- One of two landing legs for a spraying drone: two posts and a ground rail, passing clear round the tank.
- Datum: ground level, midway between the posts.
- The posts push up into sockets with 20.15 mm bores, 575 mm apart, whose floors are 464 mm above ground.
- A screw enters each post 443 mm up. It comes from the hub side, 30 degrees out of the leg's plane, and presses on the post's far wall.
- A spray boom clamps round the front post 212 mm up.
- Landing: 110 N up each post, or 220 N on the middle of the rail if it lands on a ridge.
- Mud and chemicals.
- 1,000 a year.

One bent tube gives both posts and the rail with no joint to crack. The sockets call for 20 mm outside, and I take a 1 mm wall in 6061.

The worst case is the ridge. Taken as a plain beam, 220 N over 575 mm gives 31.6 N m, or 117 MPa on a section modulus of 270 mm³. T6 temper bears that. It doesn't bend well, though, so the tube is bent in T4 temper and then aged to T6. Annealed tube won't do: ageing alone doesn't harden it, and it yields at about 55 MPa. The bends have a 50 mm radius, 2.5 times the tube's diameter, to keep the thin wall from buckling.

As a free-standing column each post would buckle at about 2.2 kN, twenty times its load. A 4.5 mm hole goes through the near wall only, so the M4 screw has the far wall to press on. Front and rear are symmetrical, so one shape serves both sides.

CAD program (FreeCAD, mm):

```python
"""Leg frame. The right one; the left one is the same, turned round."""

import math
import FreeCAD as App
import Part
from FreeCAD import Vector

ARM_Z = 480  # plane of the arms above the floor
M4_CLEAR = 4.5
LEG_R, LEG_D, LEG_BEND = 332, 20, 50
LEG_WALL = 1
LEG_Y = LEG_R * math.sin(math.radians(60))
SOCKET_FLOOR = 16
SOCKET_SCREW = 37


def polar(r, angle):
    return r * math.cos(math.radians(angle)), r * math.sin(math.radians(angle))


LEG_HOLES = [(Vector(0, s * LEG_Y, ARM_Z - SOCKET_SCREW), Vector(*polar(1, 180 + s * 60), 0)) for s in (1, -1)]  # in the right leg, facing in along its two arms

top, low = ARM_Z - SOCKET_FLOOR, LEG_D / 2


def bent_rod(r):
    """Solid U-shaped rod of radius r along the centre line of the leg."""
    start = Vector(0, -LEG_Y, low + LEG_BEND)
    upright = Part.makeCylinder(r, top - low - LEG_BEND, start)
    disc = Part.Face(Part.Wire(Part.makeCircle(r, start)))
    bend = disc.revolve(Vector(0, -LEG_Y + LEG_BEND, low + LEG_BEND), Vector(1, 0, 0), 90)
    foot = Part.makeCylinder(r, 2 * (LEG_Y - LEG_BEND), Vector(0, -LEG_Y + LEG_BEND, low), Vector(0, 1, 0))
    others = [s.mirror(Vector(0, 0, 0), Vector(0, 1, 0)) for s in (bend, upright)]
    return upright.multiFuse([bend, foot] + others).removeSplitter()


leg = bent_rod(LEG_D / 2).cut(bent_rod(LEG_D / 2 - LEG_WALL))
for at, inward in LEG_HOLES:
    leg = leg.cut(Part.makeCylinder(M4_CLEAR / 2, LEG_D, at, inward))

result = leg.removeSplitter()
Part.show(result)
```
